Each arm of a folding pull-up bar is propped by a sloping strut. This bracket holds the strut's lower end at the wall plate.

Requirements, measured from the plate's flat front face:
- Pivot axis horizontal, 28 mm out.
- Strut: flat-oval tube, 20 mm wide, 40 mm deep, its two narrow sides half-rounds of 10 mm radius, with a square end 14 mm behind the pivot whose edges are rounded by 1 mm. It swings from 35 degrees above level to 91 below and must touch nothing.
- It turns on a sleeve 15 mm outside and 20.6 mm long, which an M10 bolt clamps between the bracket's sides.
- Thrust along the strut, at 21.5 degrees to level, down and into the plate: 3.0 kN including a margin of 1.5.
- Another member folds over the bracket, so it may stand out 55 mm at most.
- Used in damp garages; 40,000 needed a year.

The strut's square end decides this bracket. Its corner sweeps a radius of √(13² + 19²) + 1 = 24 mm about the pivot. With the pivot 28 mm out and a web 3 mm thick, the web's face is 25 mm away, so the corner passes with 1 mm to spare. Thicker strip would use up that gap.

The piece is a U of 3 mm S235 from a progressive die, welded to the plate and powder coated. Its cheeks are 21 mm apart, so the 20.6 mm sleeve slips in and the bolt then closes the cheeks on it. They are 42 mm high at the plate and taper to a nose of 15 mm radius, which ends 43 mm out.

The thrust presses the bolt on the 10.5 mm holes with 3,000 / (2 × 3 × 10) = 50 MPa. The web has a 6 mm locating hole and a shallow scallop at each end, cut by the parting punch.

The model, in FreeCAD:

```python
"""Strut clevis. The plate's front face is z = 0, x is upright and the pivot runs along y."""

import FreeCAD as App
import Part
from FreeCAD import Vector
from math import acos, atan2, hypot, sin

M10_HOLE = 10.5
PLATE_T = 5
OVAL_W = 20
STRUT_Y = -33
SHEET_T, SIDE_PLAY = 3, 0.5
BEND_R = 3  # the least for this strip
PILOT_D = 6  # locates the pressing in the die and in the welding fixture
STRUT_CLEVIS_H, STRUT_CLEVIS_NOSE = 42, 15
SCALLOP_R, SCALLOP_DEEP = 12, 2.5
BEND_END = SHEET_T + BEND_R
STRUT_GAP = OVAL_W + 2 * SIDE_PLAY
STRUT_CLEVIS_REACH = -STRUT_Y - PLATE_T


def clevis_taper(height, reach, nose):
    """The angle, in radians, at which a cheek narrows from the bend to its round nose."""
    return acos(nose / hypot(height / 2, reach - BEND_END)) - atan2(reach - BEND_END, height / 2)


def clevis_cheek(height, reach, nose):
    """Corners (x, z) of a tapered cheek, its nose still sharp."""
    apex = reach + nose / sin(clevis_taper(height, reach, nose))
    return [(height / 2, 0), (height / 2, BEND_END), (0, apex), (-height / 2, BEND_END), (-height / 2, 0)]


def u_bracket(gap, cheek, nose, reach, pilot=0):
    """A U with its web on z = 0 and its cheeks to both sides of y; a pivot hole at reach."""
    apex = max(z for _, z in cheek)
    size = 3 * apex

    outside = Part.makeBox(2 * size, gap + 2 * SHEET_T, size, Vector(-size, -gap / 2 - SHEET_T, 0))
    outside = outside.makeFillet(BEND_END, [e for e in outside.Edges if e.BoundBox.XLength > size])
    inside = Part.makeBox(2 * size, gap, size - 2 * SHEET_T, Vector(-size, -gap / 2, SHEET_T))
    inside = inside.makeFillet(BEND_R, [e for e in inside.Edges if e.BoundBox.XLength > size])

    pivot_hole = Part.makeCylinder(M10_HOLE / 2, 2 * gap, Vector(0, -gap, reach), Vector(0, 1, 0))
    pilot_hole = Part.makeCylinder(PILOT_D / 2, 2 * size, Vector(pilot, 0, -size))

    corners = [Vector(x, -gap, z) for x, z in cheek]
    outline = Part.makePolygon(corners + corners[:1])
    body = Part.Face(outline).extrude(Vector(0, 2 * gap, 0))
    body = body.makeFillet(nose, [e for e in body.Edges if e.BoundBox.ZMin > apex - 0.01])
    return body.cut(pivot_hole).common(outside.cut(inside)).cut(pilot_hole)


scallop_x = STRUT_CLEVIS_H / 2 + SCALLOP_R - SCALLOP_DEEP
scallops = [
    Part.makeCylinder(SCALLOP_R, 2 * SHEET_T, Vector(x, 0, -SHEET_T))
    for x in (-scallop_x, scallop_x)
]

clevis = u_bracket(
    STRUT_GAP,
    clevis_cheek(STRUT_CLEVIS_H, STRUT_CLEVIS_REACH, STRUT_CLEVIS_NOSE),
    STRUT_CLEVIS_NOSE,
    STRUT_CLEVIS_REACH,
).cut(scallops)

result = clevis.removeSplitter()
Part.show(result)
```
